In a diesel pump this part is pushed up 6 mm each turn by a flat that also slides sideways beneath it, and it presses fuel to 1,600 bar, with peaks of 2,000, in a hardened 7 mm bore that it must seal by fit alone. Measured from its sliding face at the top of the stroke, the bore begins 8 mm up and the open inlet valve stands 37.1 mm up; a return spring, 22 mm outside and 17.6 mm inside, presses it down with 72 to 117 N, all within a 24 mm pocket. The load is 6.2 kN, 7.7 kN at peaks, and stands up to 3.6 mm off the axis; diesel is the only lubricant, and 600,000 are needed a year.

The load stands off the axis, so the foot must be wide and must not rock on the stem. I make both in one piece. The sole is 17 mm across, so a load 3.6 mm out stays well inside it and the foot lies flat. The 22 mm rim carries the spring, and a 17.2 mm step centres it.

The price is bending: 6,160 N x 3.6 mm / 33.7 mm³ = 660 MPa in the stem, plus 160 MPa of compression. A short cone therefore joins foot and stem, with a 9 mm radius at its upper end. With that radius it ends 7.4 mm up, 0.6 mm short of the bore. The neck remains close to its fatigue limit and needs an endurance run.

The blank is headed from 100Cr6 wire, hardened to 61 HRC and ground to 6.995 mm, which leaves 0.005 mm of play. At 36.5 mm long, it stops 0.6 mm short of the open valve.

CAD program (CadQuery, mm):

```python
"""Plunger."""

import cadquery as cq

PLUNGER_D, PLUNGER_PLAY, PLUNGER_L = 7, 0.005, 36.5  # ground, graded and paired with its bore
FOOT_D, FOOT_T, SOLE_D, FOOT_STEP = 22, 3, 17, (17.2, 4)  # the foot is one with the plunger and carries the spring
NECK_D, NECK_TOP, NECK_RADII = 8.2, 6.2, (1.3, 9)  # a short cone, whose wide upper radius eases the notch where the stem bends

PLUNGER_R = (PLUNGER_D - PLUNGER_PLAY) / 2
PLUNGER = [(0, 0), (SOLE_D / 2, 0), (FOOT_D / 2, 0.8), (FOOT_D / 2, FOOT_T), (FOOT_STEP[0] / 2, FOOT_T), (FOOT_STEP[0] / 2 - 0.5, FOOT_STEP[1]),
           (NECK_D / 2, FOOT_STEP[1]), (PLUNGER_R, NECK_TOP), (PLUNGER_R, PLUNGER_L), (0, PLUNGER_L), (0, 0)]

profile = (
    cq.Sketch()
    .polygon(PLUNGER)
    .vertices(cq.selectors.NearestToPointSelector((NECK_D / 2, FOOT_STEP[1], 0)))
    .fillet(NECK_RADII[0])
    .reset()
    .vertices(cq.selectors.NearestToPointSelector((PLUNGER_R, NECK_TOP, 0)))
    .fillet(NECK_RADII[1])
    .reset()
)

result = cq.Workplane("XZ").placeSketch(profile).revolve(360, (0, 0, 0), (0, 1, 0))
```
